Below the neck of a reception robot, the styling asks for a dished field with a flat floor set into the chest. A separate piece forms it and closes the opening in the chest's formed shell.

- Datum: the robot's middle plane and the floor.
- Opening, seen from the front: the bottom segment of a circle of 120 mm radius, from 1,180 mm up to a straight edge at 1,209 mm, corners rounded to 7 mm, about 127 mm wide across them.
- Shell: 3 mm thick. Its outside on the centreline runs from 104 mm ahead of the body's centre at the bottom to 82 mm at the top, and curves away to both sides. The shell's surface data is supplied.
- Dish: 5 to 10 mm deep at its lower end, fading out towards the neck.
- No load but a wiping hand. No sharp or fragile edges.
- Its colour must match the silver chest; 200 a year.

Nothing loads this piece; it has to match a curved shell and hold a clean dish. Sintered PA12, sanded and painted, follows the shell's surface directly and needs no tool at 200 a year.

The visible part keeps 0.6 mm from the opening's edge all round and is flush with the shell. Behind it the piece reaches 4 mm past the opening and is bonded to the shell's inside with a 0.15 mm glue line, so it can only go in from behind and can't be pushed in to a wrong depth.

The dish has a flat floor that leans back 28° from upright. The chest's surface leans back more, so the dish is about 6 mm deep low down and fades to little more than 1 mm at the top. Its lower wall is a shallow cone that runs out just inside the rim. That leaves a narrow land there, where a feather edge would chip. The back is cut parallel to the floor, 9 mm behind it.

The part in build123d (millimetres):

```python
"""Collar inset."""

import functools
import math
from build123d import *

WALL = 3  # formed shells
BOND = 0.15  # glue line
DRAFT, PAST = 3.5, 15  # lean of the shells at the side seam, and how far their forming tools run past it
TRUNK = [
    (235, 140, 234, 140, 2.1), (226, 205, 225, 205, 2.1), (214, 305, 208, 305, 2.1), (199, 410, 190, 410, 2.15),
    (184, 510, 174, 510, 2.2), (169, 605, 159, 605, 2.25), (156, 695, 146, 695, 2.3), (148, 775, 136, 775, 2.35),
    (143, 845, 126, 845, 2.4), (135, 905, 116, 905, 2.4), (127, 960, 108, 960, 2.4), (132, 1010, 111, 1010, 2.5),
    (142, 1055, 117, 1055, 2.6), (146, 1095, 119, 1095, 2.7), (144, 1130, 118, 1128, 2.75), (141, 1160, 114, 1154, 2.8),
    (138, 1185, 107, 1175, 2.8), (136, 1205, 98, 1191, 2.8), (134, 1220, 89, 1202, 2.8), (127, 1229, 81, 1210, 2.7),
    (111, 1231, 74, 1216, 2.5), (90, 1233, 68, 1221, 2.25), (72, 1235, 63, 1224, 2.05), (61, 1238, 59, 1229, 2.0),
    (59, 1246, 58, 1240, 2.0), (58, 1256, 57, 1256, 2.0)]
BIB_LOW, BIB_TOP, BIB_R, BIB_CORNER = 1180, 1209, 120, 7  # scooped inset below the neck
SCOOP_Y, SCOOP_Z, SCOOP_LEAN, SCOOP_R = -90, 1191, 28, 100
SCOOP_FLARE, SCOOP_H = 32, 16  # its slope runs out just inside the inset's rim and leaves a land in place of a feather edge
BASE_R = 250
ON_Z = (Align.CENTER, Align.CENTER, Align.MIN)


def polar(radius, degrees):
    return radius * math.cos(math.radians(degrees)), radius * math.sin(math.radians(degrees))


def blend(rows, steps=2):
    """Sections on a cubic B-spline along the rows, from the first to the last."""
    rows = [[2 * a - b for a, b in zip(rows[0], rows[1])], *rows, [2 * a - b for a, b in zip(rows[-1], rows[-2])]]
    spots = [(k, i / steps) for k in range(len(rows) - 3) for i in range(steps)] + [(len(rows) - 4, 1)]
    return [[((1 - t) ** 3 * a + (3 * t**3 - 6 * t * t + 4) * b + (1 + 3 * t + 3 * t * t - 3 * t**3) * c + t**3 * d) / 6 for a, b, c, d in zip(*rows[k:k + 4])] for k, t in spots]


def full(turn, n):
    """A point of the unit superellipse: n is 2 for a circle, more for a fuller outline."""
    r = (abs(math.cos(turn)) ** n + abs(math.sin(turn)) ** n) ** (-1 / n)
    return r * math.cos(turn), r * math.sin(turn)


def sunk(grid, under, closed=False):
    """The same grid of points, so far under its surface."""
    rows, count = [], len(grid[0])
    for i, row in enumerate(grid):
        above, below = grid[min(i + 1, len(grid) - 1)], grid[max(i - 1, 0)]
        beside = [(row[(j + 1) % count], row[j - 1]) if closed else (row[min(j + 1, count - 1)], row[max(j - 1, 0)]) for j in range(count)]
        rows.append([p - (a - b).cross(c - d).normalized() * under for p, a, b, (c, d) in zip(row, above, below, beside)])
    return rows


def trunk_section(half, side_z, deep, front_z, n, count=18):
    lean, first = math.tan(math.radians(DRAFT)) * deep, -math.atan(PAST / deep)
    spots = [(1, -PAST / deep), *(full(first + (math.pi - 2 * first) * k / count, n) for k in range(1, count)), (-1, -PAST / deep)]
    return [Vector(u * (half - lean * v * (1 - abs(v))), -deep * v, side_z + (front_z - side_z) * v * abs(v)) for u, v in spots]


@functools.cache
def trunk_curves(under):
    grid = sunk([trunk_section(*row) for row in blend(TRUNK)], under)
    for row in grid:
        row[0].Y = row[-1].Y = PAST
    for row, rim in ((grid[0], TRUNK[0]), (grid[-1], TRUNK[-1])):
        for point in row:
            point.Z = rim[1]
    return [Edge.make_spline(row, parameters=list(range(len(row)))) for row in grid]


@functools.cache
def trunk(under):
    """The front half of skirt and torso as one solid, so far under the skin."""
    return Solid.make_loft([Wire([c, Edge.make_line(c @ 1, c @ 0)]) for c in trunk_curves(under)])


def up_to_skin(outline, back, under):
    """An outline (x, z) drawn out from the plane y = -back to the depth under the skin."""
    with BuildPart() as block:
        with BuildSketch(Plane.XZ.offset(back)):
            add(outline)
        extrude(amount=BASE_R - back)
        add(trunk(under), mode=Mode.INTERSECT)
    return block.part


LEFT = (1, 0, 0)


def bib_outline(grow=0):
    with BuildSketch() as outline:
        with Locations(Pos(0, BIB_LOW + BIB_R) * Rot(0, 0, 90)):
            Circle(BIB_R + grow)
        with Locations((0, BIB_TOP + grow)):
            Rectangle(3 * BIB_R, BIB_R, align=(Align.CENTER, Align.MAX), mode=Mode.INTERSECT)
        fillet(outline.vertices(), BIB_CORNER + grow)
    return outline.sketch


scoop = Plane((0, SCOOP_Y, SCOOP_Z), LEFT, (0, *polar(1, 180 - SCOOP_LEAN)))
with BuildPart() as inset:
    add(up_to_skin(bib_outline(-0.6), 60, 0))
    add(up_to_skin(bib_outline(4), 60, WALL + BOND))
    split(bisect_by=scoop.offset(-9))
    with Locations(scoop.location * Pos(0, SCOOP_R) * Rot(0, 0, 90)):
        Cone(SCOOP_R, SCOOP_R + SCOOP_FLARE, SCOOP_H, align=ON_Z, mode=Mode.SUBTRACT)

result = inset.part
```
